A guide robot's touch monitor sits behind a window in a curved black panel. Foam on the monitor should keep dust and cleaning water out, but foam needs a flat face to press on. This part provides it round the upper half of the screen; a second part does the lower half, and they meet at mid height. Datum: the plane of the glass and its centre.

- Window in the panel: 276 by 480 mm, corner radius 6 mm.
- Monitor: 288 by 496 mm, corner radius 14 mm. It comes in from behind when the covers go on, and must find its place. The screen leans back 14°, but the front cover slides on level.
- Foam: 5 mm thick, from the glass plane backward, to be squeezed by 30 %.
- Panel's inside: about 6 mm in front of the glass at mid width, about 1 mm at the top corners.
- Nothing may show from outside. 100 a year.

One side is flat, the other follows a panel that bends two ways. Printed PA12 gives both at once, and it is bonded behind the panel, so no fastener shows. Its inner edge does show, as the side of the window, so the print must be dyed black like the panel.

The sealing face lies 1.5 mm behind the glass plane. The 5 mm foam is left with 3.5 mm, which is the 30 % asked. The opening matches the window, so the land is 7 mm wide at the sides and 11 mm at the top.

Round the outside runs a rib, 3.5 mm thick and 10 mm deep. It stiffens a long, thin frame, which would otherwise bow between its ends, and with the cover home it leaves the monitor 1 mm of play at the sides and 3 mm at the top.

The top has more play to let the monitor in. The rib reaches 6.5 mm past the monitor's front edge, and the cover slides on level against a screen that leans 14°, so its top needs 6.5 × tan 14° = 1.6 mm of play. With 1 mm, as at the sides, it would strike the monitor by 0.6 mm. The 3 mm also clears the foam, which needs 11.5 × tan 14° = 2.9 mm.

The front is cut to the panel's inside with 0.12 mm for glue. It also stops 0.06 mm short of mid height, so the two halves meet without forcing each other. The 0.12 mm slit between them leads past the foam, so it must be filled with glue too, or cleaning water gets through.

The part in CadQuery (millimetres):

```python
"""Upper bezel."""

import math
import cadquery as cq

ROWS = [(20, 241, -236, 236, 0, 2.3), (65, 258, -251, 251, 0, 2.3), (130, 275, -268, 268, 0, 2.3), (220, 280, -278, 278, 0, 2.3),
        (330, 280, -280, 279, 0, 2.3), (390, 278, -268, 276, 0, 2.7), (450, 274, -241, 272, 0, 4.0), (520, 268, -217, 266, 0, 5.8),
        (600, 261, -197, 257, 0, 6.6), (720, 248, -167, 239, 2, 7.0), (840, 231, -137, 213, 5, 7.6), (940, 208, -112, 183, 8, 8.4),
        (1000, 182, -97, 158, 11, 8.0), (1045, 146, -83, 130, 13, 5.5), (1075, 98, -60, 96, 15, 3.0), (1091, 30, -15, 45, 15, 2.3)]
FULLNESS = 2.3  # of the sides and the back: 2 is an ellipse
SECTIONS = (50, 64)  # sections of the loft, and points round each
WALL = 4
BOND = 0.2
PANEL_T = 3
SCREEN_AT, SCREEN_LEAN, SCREEN_W, SCREEN_H = (0, -149, 737), 14, 268, 476
WINDOW_W, WINDOW_H, WINDOW_R = 276, 480, 6
BEZEL_Z = -1.5
BEZEL_PLAY, BEZEL_RIB = 1, (3.5, 10)  # round the monitor
BEZEL_RISE = 2  # more play at the top, as the cover slides on level past a monitor that leans
LUG_BOND = 0.12
MONITOR_RIM = 10
MONITOR_R = 14
MONITOR_T = 30
FAR = 700  # beyond every cover
SCREEN = cq.Plane(SCREEN_AT, (1, 0, 0), (0, -math.cos(math.radians(SCREEN_LEAN)), math.sin(math.radians(SCREEN_LEAN))))


def fair(rows):
    """A function of 0 to 1 that runs through a skin's rows as a natural cubic spline."""
    steps = [math.hypot(b[0] - a[0], max(abs(v - u) for u, v in zip(a[1:4], b[1:4]))) for a, b in zip(rows, rows[1:])]
    knots, bends = [sum(steps[:k]) for k in range(len(rows))], [[0.0] * len(r) for r in rows]
    for _ in range(40):
        for k, (g, h) in enumerate(zip(steps, steps[1:]), 1):
            bends[k] = [(6 * ((c - b) / h - (b - a) / g) - g * p - h * q) / (2 * (g + h))
                        for a, b, c, p, q in zip(*rows[k - 1:k + 2], bends[k - 1], bends[k + 1])]

    def row(share):
        k = min(max(sum(knot <= share * knots[-1] for knot in knots) - 1, 0), len(steps) - 1)
        t = (share * knots[-1] - knots[k]) / steps[k]
        return [a + (b - a) * t - steps[k] ** 2 * t * (1 - t) * ((2 - t) * p + (1 + t) * q) / 6
                for a, b, p, q in zip(rows[k], rows[k + 1], bends[k], bends[k + 1])]
    return row


def spot(row, turn):
    """The point of a section at that turn from +X."""
    z, half, front, back, mid, full = row
    u, v = math.cos(math.radians(turn)), math.sin(math.radians(turn))
    power, reach = full if v < 0 else FULLNESS, 1.0
    for _ in range(8):
        a, b = abs(reach * u) ** power, abs(reach * v) ** FULLNESS
        reach -= reach * (a + b - 1) / (power * a + FULLNESS * b)
    return cq.Vector(half * reach * u, mid + (mid - front if v < 0 else back - mid) * reach * v, z)


def surface(row, share, turn, inset):
    """A point that far under a skin."""
    here = row(share)
    around = spot(here, turn + 0.01) - spot(here, turn - 0.01)
    upward = spot(row(share + 1e-4), turn) - spot(row(share - 1e-4), turn)
    return spot(here, turn) - around.cross(upward).normalized() * inset


def skin(inset=0):
    """The body as one solid, that far under its outside."""
    (count, points), row, wires = SECTIONS, fair(ROWS), []
    for i in range(count + 1):
        ring = [surface(row, i / count, 90 + 360 * k / points, inset) for k in range(points)]
        if i in (0, count):
            ring = [cq.Vector(p.x, p.y, ring[0].z) for p in ring]
        edge = cq.Edge.makeSpline(ring, periodic=True, parameters=list(range(points + 1)))
        wires.append(cq.Wire.assembleEdges([edge]))
    return cq.Solid.makeLoft(wires)


def oblong(width, height, radius):
    return cq.Sketch().rect(width, height).vertices().fillet(radius)


def monitor_outline(grow=0):
    return oblong(SCREEN_W + 2 * (MONITOR_RIM + grow), SCREEN_H + 2 * (MONITOR_RIM + grow), MONITOR_R + grow)


way = 1

window = (
    cq.Workplane("XY", origin=(0, 0, BEZEL_Z - BEZEL_RIB[1]))
    .placeSketch(oblong(WINDOW_W, WINDOW_H, WINDOW_R))
    .extrude(MONITOR_T)
)
side = cq.Workplane("XY").box(FAR, FAR, FAR).translate((0, way * (FAR + LUG_BOND) / 2, 0))
inside = skin(WALL + BOND + PANEL_T + LUG_BOND).moved(cq.Location(SCREEN).inverse)
monitor = (
    cq.Workplane("XY", origin=(0, BEZEL_RISE, BEZEL_Z))
    .placeSketch(monitor_outline(BEZEL_PLAY))
    .extrude(-BEZEL_RIB[1])
)

half = (
    cq.Workplane("XY", origin=(0, BEZEL_RISE, BEZEL_Z - BEZEL_RIB[1]))
    .placeSketch(monitor_outline(BEZEL_PLAY + BEZEL_RIB[0]))
    .extrude(MONITOR_T)
    .cut(window)
    .intersect(side)
    .intersect(cq.Workplane(obj=inside))
    .cut(monitor)
)

result = half
```
